We need the upper half of a folding quadcopter's arm, 400,000 a year. It carries a motor at one end and turns about a vertical post at the other. Datum: the post's axis, x along the arm, heights from the ground.

The post is 3.6 across and the ear above it has its face at 18.5. The arm's lower half meets yours at 15.2; its closing loop, 3.0 wide inside, stands beyond the motor, from x = 19.55 to 20.15, with the bar's underside at 17.15. The motor is a 6 x 15 can on a vertical axis at x = 15.5, top at 23.1, with a 2.2 mm bearing boss on top. The propeller's hub starts at 24.3. Two 0.5 mm leads come up from the lower half and leave beside the post through a gate in the body, 182° to 204° from the open arm and at heights 15.2 to 16.8, throughout a 120° fold, anticlockwise from above. The body's stop has a radial face at 318° from the open arm, 3.95 to 4.85 from the axis, with a 0.5 mm gusset at its root under the ear.

Loads are 1.5 mN m from the motor and a 20 N sideways knock on its housing.

The 20 N knock settles the material: PA6, which is tough, injection moulded. The beam is an open-bottomed channel 4.8 wide and 3.2 high with 0.9 walls. At the ring's edge the knock gives 20 x 11.7 = 234 N mm on about 10 mm³, or 23 MPa, before the lower half helps.

The channel carries the leads. A slit in the ring from 62° to 208°, 1.6 high, lets them out at every fold angle. A shoulder beside the ring reaches out to 4.85 and meets the stop with a radial face.

The motor pushes in from below. Its seat is 5.92 for the 6.0 can, so the grip takes the torque. Four prongs hook over the can's top and leave a 4.6 hole round the bearing boss. The four windows between them, 3 mm wide, are open at the top, so the mould forms them without slides. A barb on the outer side takes the lower half's loop.

The model, in CadQuery:

```python
"""Arm."""

from math import cos, radians, sin, tan
import cadquery as cq

WALL = 0.9
ARM = 15.5
SEAM = 15.2
EAR_D = 9.7
ARM_W = 4.8
ARM_TOP = 18.4
RING_D = 7.6
POST_D = 3.6
POST_PLAY = 0.2
OPEN_STOP, STOP_ROOT = 318, 0.5  # degrees from the arm's x axis; the faces are radial, so that a knock runs along the body's stop and doesn't bend it
LEAD_SLIT = (62, 208)
LEAD_SLIT_H = 1.6
POD_D = 8.0
POD_TOP = 23.9
WINDOW_W, WINDOW_LOW, PRONG_BORE = 3.0, 19.4, 4.6
LOOP_GAP = 3.0
BARB_TOP, BARB = 17.1, 0.45
MOTOR_D = 6
MOTOR_TOP = 23.1
MOTOR_GRIP = 0.08
DRAFT = 1.0


def polar(r, angle):
    return r * cos(radians(angle)), r * sin(radians(angle))


def lean(z0, z1, draft):
    return abs(z1 - z0) * tan(radians(draft))


def block(xs, y, z0, z1, draft=0):
    """A box between two x and plus and minus y; draft narrows it toward z1."""
    x0, x1 = xs
    base = cq.Workplane("XY", origin=((x0 + x1) / 2, 0, z0)).rect(x1 - x0, 2 * y)
    return base.extrude(z1 - z0, taper=draft)


def spun(profile, angle=360):
    """A profile of (radius, z) points, revolved about z."""
    return cq.Workplane("XZ").polyline(profile).close().revolve(angle, (0, 0, 0), (0, 1, 0))


def boss(d, z0, z1, draft=0, lead=0):
    """A round from z0 up to z1; draft narrows it toward z1, and lead chamfers that end."""
    r = d / 2 - lean(z0, z1, draft)
    return spun([(0, z0), (d / 2, z0), *([(r, z1 - lead)] if lead else []), (r - lead, z1), (0, z1)])


def hole(d, z0, z1, lead=0):
    """The tool for a hole from its mouth at z0, which lead chamfers, to z1."""
    r, way = d / 2, 1 if z1 > z0 else -1
    return spun([(0, z0), (r + lead, z0), *([(r, z0 + way * lead)] if lead else []), (r, z1), (0, z1)])


def stop_shoulder(r, top):
    """The arm's shoulder that meets the body's stop, out to r. Its chamfer clears the gusset at the stop's root."""
    outline = [(0, 0), polar(r, OPEN_STOP), polar(r, OPEN_STOP + 20), polar(r, OPEN_STOP + 40)]
    return (
        cq.Workplane("XY", origin=(0, 0, SEAM))
        .polyline(outline).close()
        .extrude(top - SEAM)
        .faces(">Z").edges().chamfer(STOP_ROOT)
    )


def arm_channel(z0, z1):
    """The room for the leads in the ring and along the arm."""
    return boss(RING_D - 2 * WALL, z0, z1).union(block((0, ARM - POD_D / 2), ARM_W / 2 - WALL, z0, z1))


def pod_windows():
    """Four windows leave four hooked prongs."""
    height = POD_TOP - WINDOW_LOW + 1
    low, high = WINDOW_W / 2 - lean(0, height, DRAFT), WINDOW_W / 2
    window = (
        cq.Sketch()
        .polygon([(-low, 0), (low, 0), (high, height), (-high, height), (-low, 0)])
        .vertices("<Y").fillet(1.0)
    )
    across = cq.Workplane("YZ", origin=(0, 0, WINDOW_LOW)).placeSketch(window).extrude(POD_D, both=True)
    return across.union(across.rotate((0, 0, 0), (0, 0, 1), 90))


def arm_form():
    pod = (
        boss(POD_D, SEAM, POD_TOP, draft=DRAFT / 2, lead=0.3)
        .union(block((0, POD_D / 2 + 0.05 + BARB), LOOP_GAP / 2 - 0.15, SEAM, BARB_TOP))
        .cut(hole(PRONG_BORE, POD_TOP, MOTOR_TOP))
        .cut(pod_windows())
    )
    return (
        boss(RING_D, SEAM, ARM_TOP, draft=DRAFT / 2)
        .union(block((0, ARM), ARM_W / 2, SEAM, ARM_TOP, draft=DRAFT / 2))
        .union(stop_shoulder(EAR_D / 2, ARM_TOP))
        .cut(hole(POST_D + POST_PLAY, ARM_TOP, ARM_TOP - WALL, lead=0.2))
        .union(pod.translate((ARM, 0, 0)))
    )


def make_arm():
    motor = hole(MOTOR_D - MOTOR_GRIP, SEAM, MOTOR_TOP, lead=0.25).translate((ARM, 0, 0))
    slit_top = SEAM + LEAD_SLIT_H
    slit = spun(
        [(POST_D / 2, SEAM), (RING_D, SEAM), (RING_D, slit_top), (POST_D / 2, slit_top)],
        LEAD_SLIT[1] - LEAD_SLIT[0],
    ).rotate((0, 0, 0), (0, 0, 1), LEAD_SLIT[0])
    return arm_form().cut(motor).cut(arm_channel(SEAM, ARM_TOP - WALL)).cut(slit)


result = make_arm()
```
